At the far end of a robot's belt drive, this part carries the idler on a base plate and lets the belt be tensioned. The idler has flanges 23 mm across and an M5 stud with 4.8 mm of thread, and the belt's middle runs 15 mm above the base; each run can pull with 115 N, so the idler takes up to 230 N. Measured from the idler's axis, the base has two M4 threads 5 mm away from the belt's pull and 17 mm to either side, a rubber stop begins 9 mm towards the pull, and a post stands 30.5 mm the other way. The belt needs 3 mm of take-up, and 60 of these are made a year.

Tensioning calls for a plate that slides and is then clamped. Two slots, 4.5 mm wide with 6 mm of travel, lie along the belt, so the plate can move 3 mm outward; inward, the rubber stop limits it to 2 mm. Friction holds the setting: at a coefficient of 0.2, 230 N needs 1,150 N of clamping, well within two M4 screws.

The belt also tips the plate, as it pulls 15 mm above the base. The plate reaches 7 mm past the stud towards the pull, so the screws act 12 mm from the tipping edge at mid-travel, but only 9 mm from it once the plate has moved 3 mm outward. There they carry 230 x 15 / 9 = 383 N between them, still well below the 1,150 N of clamping. Their 34 mm spacing keeps the heads clear of the idler's flanges.

The plate is 23 x 46 mm, laser-cut from 5 mm stainless steel 304. The stud's 4.8 mm of thread is short, and steel holds it better than aluminium would. At 5 mm thick, the plate takes all of it and the stud does not touch the base. The M5 hole is drilled and tapped after cutting.

The model, in CadQuery:

```python
"""Idler plate. Slides on its slots to tension the travel belt."""

import cadquery as cq

IDLER_PLATE_T, IDLER_SCREWS, TENSION = 5, [(-5, -17), (-5, 17)], 6  # the slots' travel
CLEAR = {2.5: 2.9, 3: 3.4, 4: 4.5, 5: 5.5, 6: 6.6}

plate = (
    cq.Workplane("XY")
    .box(23, 46, IDLER_PLATE_T, centered=(True, True, False))
    .translate((-4.5, 0, 0))
    .edges("|Z")
    .fillet(4)
)
plate = plate.cut(cq.Workplane("XY").circle(5 / 2).extrude(IDLER_PLATE_T))
plate = plate.cut(
    cq.Workplane("XY")
    .pushPoints(IDLER_SCREWS)
    .slot2D(TENSION + CLEAR[4], CLEAR[4])
    .extrude(IDLER_PLATE_T)
)

result = plate
```
